This housing carries the turning spindle of a lathe's live centre and wedges in a Morse 2 quill: Ø17.780 at the gauge line, 1:20.020. Measured back from its front face, the gauge line is at 40 mm and the tail at 99. Inside sit two ball bearings, Ø35, from 4.5 to 20.5; a thrust washer, Ø30, that needs 0.5 mm free all round and bears at 30.55; a Ø12.5 stem, Ø13.5 at 30.55; and a pressed needle cup, Ø13, from 55 to 67. The spindle ends at 68. An M36 × 0.75 cap closes the front, reaching in 4.5 mm and clamping the ball bearings' outer rings; an M10 plug, reaching in 16 mm under a 5 mm head, closes the tail. The spindle presses sideways with 3,050 N at 12.5 and 1,550 N the other way at 61, and back with 2,700 N. For repair, a rod from the tail pushes it out. Outside limit Ø44; coolant; 5,000 a year.

The taper must stay true and hard while the threads stay soft, so I turn 42CrMo4 bar, induction harden only the taper and shank root to 50 HRC, then grind.

The bores step down from the front: 35, 31, 13.2, 12.99 and 10.5 mm. The 13.2 bore opens to Ø15 for the stem's root, clears the rest by 0.35 mm a side and lets the needle cup through to its tight seat. The 10.5 bore gives a puller room behind the cup, and 8.5 mm passes the rod.

The Ø40 head leaves up to 2 mm outside the M36 thread. Its five grooves are 0.7 mm deep, so at least 1.6 mm of wall remains over the bearing seat.

The shank is the tight spot. At the gauge line it bends under 3,050 N × 27.5 mm = 84 N·m; over 384 mm³ that is 218 MPa nominal. A 1.5 mm radius eases the root, where the head meets the shank.

The part in FreeCAD (millimetres):

```python
"""Body."""

import math
import FreeCAD as App
import Part
from FreeCAD import Vector

GAUGE_D = 17.78
TAPER = 1 / 20.02  # on the diameter
SHANK_IN = 64  # gauge line to the end of the plug
SHANK_OUT = 5  # gauge line to the head
ROOT_R = 1.5
SHANK_BORE = 8.5  # passes a rod that pushes the spindle out
SHANK_CENTRE_D = 11  # centre seat for turning and grinding
STEM_MOUTH_D, STEM_BORE_D = 15, 13.2  # guide and pass the needle bearing and the spindle's stem
END_BORE_D = 10.5  # clears the spindle's end, and lets a puller in behind the needle bearing
EDGE = 0.3  # edge break
HEAD_D, HEAD_L = 40, 35
FRONT_CHAMFER, FRONT_ANGLE = 1, 30
REAR_CHAMFER, REAR_ANGLE = 3, 20
GROOVES, GROOVE_FIRST, GROOVE_PITCH = 5, 7.8, 3.75
GROOVE_R, GROOVE_DEPTH = 1.5, 0.7
POINT_ANGLE = 60  # of centre holes, DIN 332, and of the stem bore's mouth
CAP_THREAD, CAP_PITCH, SPIGOT_L = 36, 0.75, 4.5  # M36 x 0.75, and how far it reaches into the head
HEAD_THREAD_L = 4.3
RELIEF_W = 1.2
RELIEF_DEPTH = 0.2
LEAD_L = 1
PLUG_H = 5
PLUG_THREAD = 10
TAP_DEPTH = 20
DRILL_POINT = 140  # ends blind holes
SPACER_T = 1
BEARING_OD = 35
BEARING_W = 8
SHIM_T = 0.1
THRUST_OD = 30
THRUST_W = 9
NEEDLE_OD = 13
NEEDLE_W = 12
NEEDLE_Z = 55
FIT = 0.01  # needle bearing's seat tight (N6)
ROOM = 0.5  # between what turns or floats and what stands
PAIR_Z = SPIGOT_L + BEARING_W
SHIM_Z = PAIR_Z - SHIM_T / 2
SPACER_Z = SHIM_Z + SHIM_T + BEARING_W
THRUST_Z = SPACER_Z + SPACER_T
SHOULDER_Z = THRUST_Z + THRUST_W
SPINDLE_END_Z = NEEDLE_Z + NEEDLE_W + LEAD_L
GAUGE_Z = HEAD_L + SHANK_OUT
TAIL_Z = GAUGE_Z + SHANK_IN - PLUG_H
GROOVE_ZS = [GROOVE_FIRST + i * GROOVE_PITCH for i in range(GROOVES)]
BEARING_SEAT = (BEARING_OD, PAIR_Z + BEARING_W)
THRUST_BORE = (THRUST_OD + 2 * ROOM, SHOULDER_Z)
STEM_BORE = (STEM_BORE_D, NEEDLE_Z - ROOM - LEAD_L)
NEEDLE_SEAT = (NEEDLE_OD - FIT, NEEDLE_Z + NEEDLE_W)
END_BORE = (END_BORE_D, SPINDLE_END_Z + 2 * ROOM)
RELIEFS = [(d + 2 * RELIEF_DEPTH, z) for d, z in ((CAP_THREAD, HEAD_THREAD_L + RELIEF_W), BEARING_SEAT)]


def tan(degrees):
    return math.tan(math.radians(degrees))


def shank_d(z):
    return GAUGE_D - (z - GAUGE_Z) * TAPER


def cone_h(d, angle=POINT_ANGLE):
    return d / 2 / tan(angle / 2)


def rim(part, d, z):
    """The circular edge of that diameter at that place."""
    return [e for e in part.Edges if isinstance(e.Curve, Part.Circle)
            and abs(2 * e.Curve.Radius - d) < 0.01 and abs(e.Curve.Center.z - z) < 0.01]


CAP_D = HEAD_D - 2 * FRONT_CHAMFER * tan(FRONT_ANGLE)  # meets the head's chamfer
HEAD_REAR_D = HEAD_D - 2 * REAR_CHAMFER * tan(REAR_ANGLE)
CAP_CORE_D = CAP_THREAD - CAP_PITCH  # the ball bearings pass through it

r = HEAD_D / 2
body = Part.makeCone(CAP_D / 2, r, FRONT_CHAMFER).multiFuse([
    Part.makeCylinder(r, HEAD_L - FRONT_CHAMFER - REAR_CHAMFER, Vector(0, 0, FRONT_CHAMFER)),
    Part.makeCone(r, HEAD_REAR_D / 2, REAR_CHAMFER, Vector(0, 0, HEAD_L - REAR_CHAMFER)),
    Part.makeCone(shank_d(HEAD_L) / 2, shank_d(TAIL_Z) / 2, TAIL_Z - HEAD_L, Vector(0, 0, HEAD_L)),
]).removeSplitter()
for z in GROOVE_ZS:
    body = body.cut(Part.makeTorus(r - GROOVE_DEPTH + GROOVE_R, GROOVE_R, Vector(0, 0, z)))
body = body.makeFillet(ROOT_R, rim(body, shank_d(HEAD_L), HEAD_L))

# thread for the cap, and the stepped bores
for d, depth in ((CAP_THREAD, HEAD_THREAD_L), BEARING_SEAT, THRUST_BORE, STEM_BORE, NEEDLE_SEAT, END_BORE, (SHANK_BORE, TAIL_Z)):
    body = body.cut(Part.makeCylinder(d / 2, depth))
for d, depth in RELIEFS:
    body = body.cut(Part.makeCylinder(d / 2, RELIEF_W, Vector(0, 0, depth - RELIEF_W)))
body = body.cut(Part.makeCone(STEM_MOUTH_D / 2, 0, cone_h(STEM_MOUTH_D), Vector(0, 0, SHOULDER_Z)))
# lead-in for the needle bearing
body = body.cut(Part.makeCone(STEM_BORE_D / 2, NEEDLE_SEAT[0] / 2, LEAD_L, Vector(0, 0, STEM_BORE[1])))
# the drill's point
body = body.cut(Part.makeCone(END_BORE_D / 2, 0, cone_h(END_BORE_D, DRILL_POINT), Vector(0, 0, END_BORE[1])))
# thread for the plug
body = body.cut(Part.makeCylinder(PLUG_THREAD / 2, TAP_DEPTH, Vector(0, 0, TAIL_Z - TAP_DEPTH)))
body = body.cut(Part.makeCone(0, SHANK_CENTRE_D / 2, cone_h(SHANK_CENTRE_D), Vector(0, 0, TAIL_Z - cone_h(SHANK_CENTRE_D))))
body = body.removeSplitter()

body = body.makeFillet(ROOM, rim(body, *THRUST_BORE))
body = body.makeFillet(EDGE, rim(body, *NEEDLE_SEAT))
body = body.makeChamfer(EDGE, rim(body, shank_d(TAIL_Z), TAIL_Z) + rim(body, CAP_THREAD, 0))
body = body.makeChamfer((CAP_CORE_D - BEARING_OD) / 2, rim(body, BEARING_OD, HEAD_THREAD_L + RELIEF_W))

result = body
Part.show(result)
```
